Inside a robot's wrist, an 8 mm cable and a 12 mm air hose run down the middle of a greased gear room, and a tube must keep them apart from the grease while it turns with the tool at up to 50 rpm. Heights count upward from a step in the reducer's output carrier: above it the carrier has a 58 mm bore for 38 mm, below it a 67 mm recess that the tool flange closes at −6 mm, leaving a 50 mm opening; from 40 to 149 mm a gear sleeve with a 59 mm bore spins about the same axis at up to 1,630 rpm, and a fixed lip seal for a 56 mm shaft sits at 155 to 163 mm. We need 500 a year.

The seal decides the outside: 56 mm, turned smooth, and carried on to 174 mm so that it passes well through the lip. The tube enters the lip from below, and a top edge with only a 0.5 mm chamfer, 55 mm at the tip, could fold or cut the lip and let grease out. So the last 4 mm are a smooth taper from 56 down to 52 mm, which starts 7 mm above the seal. It leaves 1 mm of wall at the tip, and the inner edge there has a 0.5 mm chamfer to spare the cable and hose. The same diameter clears the fast gear sleeve by 1.5 mm all round.

At the bottom the tube grows to 58.08 mm for 28 mm, a press fit in the carrier that turns it with the tool and shuts off the grease. A square upper edge would shave metal on its way into the bore, so a taper down to 57.5 mm, 2 mm long, leads the fit in. A 66 mm collar, 5.7 mm long, stops against the step. The tool flange lies 0.3 mm below it, so the tube cannot drop out even if the press fit should loosen, and the flange still seats on the carrier.

The 50 mm bore matches the opening below and leaves cable and hose room to twist. C45 tube can be bought with that bore, so only the outside and ends are turned, which leaves a 3 mm wall at the seal.

The model, in FreeCAD:

```python
"""J4 cable tube, for the wrist's turning axis. Z points up, and Z = 0 lies 60 mm above the step in the carrier."""

import FreeCAD as App
import Part
from FreeCAD import Vector

DRIVE_FIT = 0.08
NIP = 0.3

# J4
drop = 60
tube = 56
bore = 50
pad = 104


def revolved(points):
    """A body of revolution about Z from its half section (diameter, z)."""
    outline = [Vector(d / 2, 0, z) for d, z in points]
    face = Part.Face(Part.makePolygon(outline + outline[:1]))
    return face.revolve(Vector(0, 0, 0), Vector(0, 0, 1), 360)


def cable_tube_section(drop, tube, bore, pad, size=0.5):
    """Collar, press fit with its lead-in, and the seal's track, which ends in a taper for the lip."""
    low, fit_top, top = NIP - drop - 6, 30 - drop, pad + 10
    collar, fit = tube + 10, tube + 2 + DRIVE_FIT
    return [
        # collar, with its square outside corners broken
        (bore + 2 * size, low),
        (collar - 2 * size, low),
        (collar, low + size),
        (collar, -drop - size),
        (collar - 2 * size, -drop),
        # press fit and its lead-in
        (fit, -drop),
        (fit, fit_top - 2),
        (tube + 1.5, fit_top),
        # seal's track and taper
        (tube, fit_top),
        (tube, top - 4),
        (tube - 4, top),
        # the bore's upper edge is broken here, for the cables
        (bore + 1, top),
        (bore, top - 0.5),
        (bore, low + size),
    ]


section = cable_tube_section(drop, tube, bore, pad)

result = revolved(section)
Part.show(result)
```
